Keep a 44 g lithium cell in its cradle when the toy is dropped, and back up a circuit board at the same time.

Datum: the tops of two bosses, 14.9 either side of the cell's axis, each taking a 2 x 6 screw. The cell lies crosswise between them with its axis 15 above the bosses. It is 18.6 in diameter, though packs up to 19.5 occur; foam under the cell takes up the difference. The board's rear face is 31.6 above the bosses. A thumb on the key in front of it can push the board toward you with 50 N, at a point 1 mm from the cell's axis line.

At 500 g the cell pulls away from its cradle with 216 N. Nothing may cut or dent it. There is one in each toy, 50,000 a year.

A saddle spreads the load over the cell, where a narrow strap could dent it. I mould it in ABS, 12 wide and 2 thick, as an arch that touches the cell's crown. The inside is 19.8 wide, so the thickest packs fit, and its legs open by 2 degrees to release from the core.

Two feet, 13 wide and 2 thick, lie on the bosses. Under 216 N each leg carries 108 N, only 4.5 MPa in tension. The weak place is the foot between leg and screw: 108 x 2.5 = 270 N mm on a section modulus of 8.7 mm³ is 31 MPa. That is acceptable for a rare shock, but it should be drop tested.

A rib on the crown, 10 long and 1.2 thick at its tip, ends 0.1 short of the board. It leaves the board unstressed at rest, yet stops it bending when the key is pushed hard.

The part in CadQuery (millimetres):

```python
"""Cell retainer. A saddle over the cell. z = 0 lies on the bosses, and the cell runs along x."""

import math

import cadquery as cq

LIP_PLAY = 0.1
SMALL_CLEAR = 2.2
MAIN_Y = -18.2
MAIN_T = 1.6
CELL_D = 18.6
CELL_L = 69
CELL_ROOM = 19.8
STRAP_W, STRAP_T, STRAP_Y, STRAP_SCREW, STRAP_RIB = 12, 2, 15, 14.9, (10, 1.2)


def arch(wall=0.0):
    """A round-topped tunnel along x, whose crown lies on the cell; wall makes it larger."""
    radius = CELL_ROOM / 2 + wall
    centre = STRAP_Y + (CELL_D - CELL_ROOM) / 2
    lean = math.radians(2)
    y, z = radius * math.cos(lean), centre + radius * math.sin(lean)
    foot_y = y + (STRAP_Y + 1) * math.sin(lean)
    foot_z = z - (STRAP_Y + 1) * math.cos(lean)
    return (
        cq.Workplane("YZ")
        .moveTo(y, z)
        .threePointArc((0, centre + radius), (-y, z))
        .lineTo(-foot_y, foot_z)
        .lineTo(foot_y, foot_z)
        .close()
        .extrude(CELL_L / 2, both=True)
    )


saddle = (
    cq.Workplane("XY")
    .rect(STRAP_W, 2 * STRAP_W + 4)
    .extrude(STRAP_Y + CELL_D, taper=1)
    .intersect(arch(STRAP_T))
)

foot = (
    cq.Workplane("XY")
    .rect(STRAP_W + 1, 2 * STRAP_SCREW + 6.4)
    .extrude(STRAP_T)
    .edges("|Z")
    .fillet(3)
    .cut(
        cq.Workplane("XY")
        .rarray(1, 2 * STRAP_SCREW, 1, 2)
        .circle(SMALL_CLEAR / 2)
        .extrude(STRAP_T)
    )
)

# a rib on the crown backs the main board behind the keys
top = STRAP_Y - MAIN_Y - MAIN_T - LIP_PLAY
spread = 2 * (top - STRAP_Y) * math.tan(math.radians(1))
rib = (
    cq.Workplane("XY", origin=(0, 0, STRAP_Y))
    .rect(STRAP_RIB[0] + spread, STRAP_RIB[1] + spread)
    .workplane(offset=top - STRAP_Y)
    .rect(*STRAP_RIB)
    .loft(ruled=True)
)

result = saddle.union(foot).union(rib).cut(arch())
```
